Last wheel of a gripper's gear train; it turns the shaft that drives both jaws. 600 a year.

Datum: shaft axis, with z = 0 on the upper face of the foot bearing.
- Shaft: seat of 10.49 mm, with a key 4 x 4 x 14 centred at z = 8.75 and standing 1.5 mm out. The seat ends at z = 17.5 in a shoulder 11.6 mm across, which stops the wheel.
- Foot bearing: inner ring 13.9 mm across, outer ring from 14 mm. It holds the wheel axially, by the inner ring only.
- A thrust washer, 12.2 x 20, lies at z = 17.5.
- Driving pinion: 17 teeth, module 0.7, 20°, 29.75 mm away, teeth from z = 9.8 to 17.8. The ratio is 4:1.
- Another wheel comes within 13.2 mm of the axis below z = 9.8.

Torque is 5.4 N m at 80 rpm, back and forth over 271°, in grease. The wheel must go on and off by hand.

A ratio of 4:1 on 17 teeth means 68 teeth, 47.6 mm at the pitch circle. The tooth load is 5.4 / 0.0238 = 227 N, always on the same three quarters of the rim, so I use 16MnCr5: turned, broached, hobbed, case-hardened and ground in the bore.

- The teeth are 7 mm wide, from z = 10.5 to 17.5, all within the pinion's.
- An 18 mm hub fills the height down to the bearing, well inside the 13.2 mm radius left by the other wheel.
- Its end steps down to a 13.4 mm nose, 0.5 mm high, so it touches the inner ring alone.
- The bore is 10.5 mm, 0.01 over the seat: it slides on by hand. The key takes the torque: 5.4 / 0.00525 = 1,030 N on 10 x 1.5 mm, about 69 MPa.
- Six 10 mm holes lighten the web and leave 2.4 mm under the teeth.

The model, in build123d:

```python
"""Output wheel, drawn upside down: Z = 0 is the toothed face under the thrust washer, and the nose, which stands on the foot bearing, ends at Z = 17.5."""

import math
from build123d import *

LEAD = 0.3  # chamfer of the bore at the nose
PRESSURE, BACKLASH = 20, 0.04
OUTPUT_WHEEL = (0.7, 68)


def step(start, distance, angle):
    return (start[0] + distance * math.cos(math.radians(angle)), start[1] + distance * math.sin(math.radians(angle)))


def tip_d(gear):
    return gear[0] * (gear[1] + 2)


def root_d(gear):
    return gear[0] * (gear[1] - 2.5)


B6900 = (10, 13.9, 22, 6)
SHOULDER_R = 0.5
MAIN_KEY = (4, 14, 2.5, 1.8)
FOOT_Z, OUTPUT_TOP, OUTPUT_WHEEL_T = 49.7, 73.2, 7
FOOT_TOP = FOOT_Z + B6900[3]
HUB_D = 18
HUB_BORE = 10.5
HUB_NOSE_D = 13.4
HUB_NOSE = 0.5
HUB_L = OUTPUT_TOP - FOOT_TOP
OUTPUT_HOLES = (15.5, 10, 6)
DOWN = (Align.CENTER, Align.CENTER, Align.MAX)


def from_above(z, points):
    return Locations(*[Location((x, y, z)) for x, y in points])


def hole(d, depth, lead=0.0):
    Cylinder(d / 2, depth, align=DOWN, mode=Mode.SUBTRACT)
    if lead:
        Cone(d / 2, d / 2 + lead, lead, align=DOWN, mode=Mode.SUBTRACT)


def turned(profile):
    """Adds a body of revolution about Z from (radius, z) points; a third number rounds that corner."""
    with BuildSketch(Plane.XZ) as section:
        Polygon(*[point[:2] for point in profile], align=None)
        for r, z, radius in (point for point in profile if len(point) == 3):
            fillet(section.vertices().sort_by_distance((r, z, 0))[0], radius)
    with BuildPart() as body:
        revolve(Plane.XZ * section.sketch_local, Axis.Z)
    add(body.part)


def gear_outline(gear):
    """Involute teeth, the first on +X."""
    module, teeth = gear
    pitch = module * teeth / 2
    base, root, tip = pitch * math.cos(math.radians(PRESSURE)), root_d(gear) / 2, tip_d(gear) / 2
    involute = lambda r: math.sqrt((r / base) ** 2 - 1) - math.acos(base / r)
    half = lambda r: math.degrees((math.pi * module / 2 - BACKLASH) / (2 * pitch) + involute(pitch) - involute(max(r, base)))
    start = max(root, base)
    at = lambda r, side: step((0, 0), r, side * half(r))
    with BuildSketch() as tooth:
        with BuildLine():
            for side in (-1, 1):
                ThreePointArc(at(start, side), at((start + tip) / 2, side), at(tip, side))
            Line(at(tip, -1), at(tip, 1))
            Polyline(at(start, -1), step((0, 0), root - module, -half(start)), step((0, 0), root - module, half(start)), at(start, 1))
        make_face()
    with BuildSketch() as outline:
        Circle(root - 0.001)
        with PolarLocations(0, teeth):
            add(tooth.sketch)
    return outline.sketch


def keyway_outline(bore, key):
    with BuildSketch() as outline:
        Rectangle(bore / 2 + key[3], key[0], align=(Align.MIN, Align.CENTER))
    return outline.sketch


def lightening(holes):
    return [step((0, 0), holes[0], 30 + 360 * k / holes[2]) for k in range(holes[2])]


def output_wheel_profile(blank):
    """(radius, z) from the nose, which bears on the foot bearing's inner ring alone."""
    nose, hub = HUB_NOSE_D / 2, HUB_D / 2
    return [(nose, HUB_L), (nose, HUB_L - HUB_NOSE), (hub, HUB_L - HUB_NOSE), (hub, OUTPUT_WHEEL_T, SHOULDER_R), (blank / 2, OUTPUT_WHEEL_T), (blank / 2, 0)]


with BuildPart() as wheel:
    turned([(0, HUB_L), *output_wheel_profile(root_d(OUTPUT_WHEEL) - 0.1), (0, 0)])
    extrude(gear_outline(OUTPUT_WHEEL), OUTPUT_WHEEL_T)
    with from_above(HUB_L, [(0, 0)]):
        hole(HUB_BORE, HUB_L, LEAD)
    extrude(keyway_outline(HUB_BORE, MAIN_KEY), HUB_L, mode=Mode.SUBTRACT)
    with from_above(OUTPUT_WHEEL_T, lightening(OUTPUT_HOLES)):
        hole(OUTPUT_HOLES[1], OUTPUT_WHEEL_T)

result = wheel.part
```
